- Closes half the roof of a glazed machine cabinet, and should look bright from inside.
- The opening between the four surrounding bars is 800 x 670 mm.
- All four bars have a slot toward the panel, 8.2 mm wide and 12.2 deep. At the two outer corners the bars end against an upright post, which fills the corner; at the other two the short bar butts against the long one, and its slot opens into the long one's, which runs on.
- The bars are fitted round the panel; foam pads in the slots centre it.
- Temperature 10 to 35 °C.
- Load: its own weight, and at worst a 20 g part thrown at it from below at 10 m/s. The machine inside is kept 40 mm away, and the panel lies 1.84 m above the floor.
- 20 a year.

The hardest blow is 0.02 x 10² / 2 = 1 J. 8 mm acrylic in a pale tint should take that, which one test will settle, and it costs less than polycarbonate. It weighs about 5 kg and sags under 1 mm across the opening when new; over the years it will creep somewhat further.

The panel measures 821 x 691 mm and stands 10.5 mm into each slot. That leaves 1.7 mm to the slot's floor on every side. From 10 to 35 °C it grows 821 x 70e-6 x 25 = 1.4 mm in length, well within the 3.4 mm in all.

Sheet sold as 8 mm may come 5 % thick, which is 8.4, and would not enter an 8.2 mm slot. A rim 13 mm wide is therefore routed to 7.8.

The two outer corners have a notch to clear the posts, and the other two have the same, so that the panel fits either way round. Each notch is 12.5 x 11.5 mm. Its inner corner is rounded to 3 mm, which suits the cutter and avoids a sharp notch where acrylic cracks.

The part in CadQuery (millimetres):

```python
"""Roof panel. x = 0 is the face of the bar between the roof's two halves, y = 0 the panel's middle, z = 0 its underside."""

import cadquery as cq

WIDTH = 1720
DEPTH = 750
BAR = 40
IN_X, IN_Y = WIDTH / 2 - BAR, DEPTH / 2 - BAR
PANE_T = 8
PANE_IN = 10.5
PANE_RIM = (13, 7.8)  # width and thickness of the rim that stands in the slots

length, r = IN_X - BAR / 2, 3
size_x, size_y = length + 2 * PANE_IN, 2 * (IN_Y + PANE_IN)

sheet = (
    cq.Workplane("XY", origin=(length / 2, 0, 0))
    .rect(size_x, 2 * (IN_Y - 1))
    .extrude(PANE_T)
    .union(cq.Workplane("XY", origin=(length / 2, 0, 0)).rect(length - 4, size_y).extrude(PANE_T))
    # the inner corners of the four notches
    .edges("|Z")
    .filter(lambda e: 0 < e.Center().x < length and abs(e.Center().y) < IN_Y)
    .fillet(r)
)

# Plastic sheet may come 5 % too thick for the slots, so its rim is routed to size.
rim, t = PANE_RIM
rebate = (
    cq.Workplane("XY", origin=(length / 2, 0, t))
    .rect(size_x, size_y)
    .rect(size_x - 2 * rim, size_y - 2 * rim)
    .extrude(PANE_T - t)
)

result = sheet.cut(rebate)
```
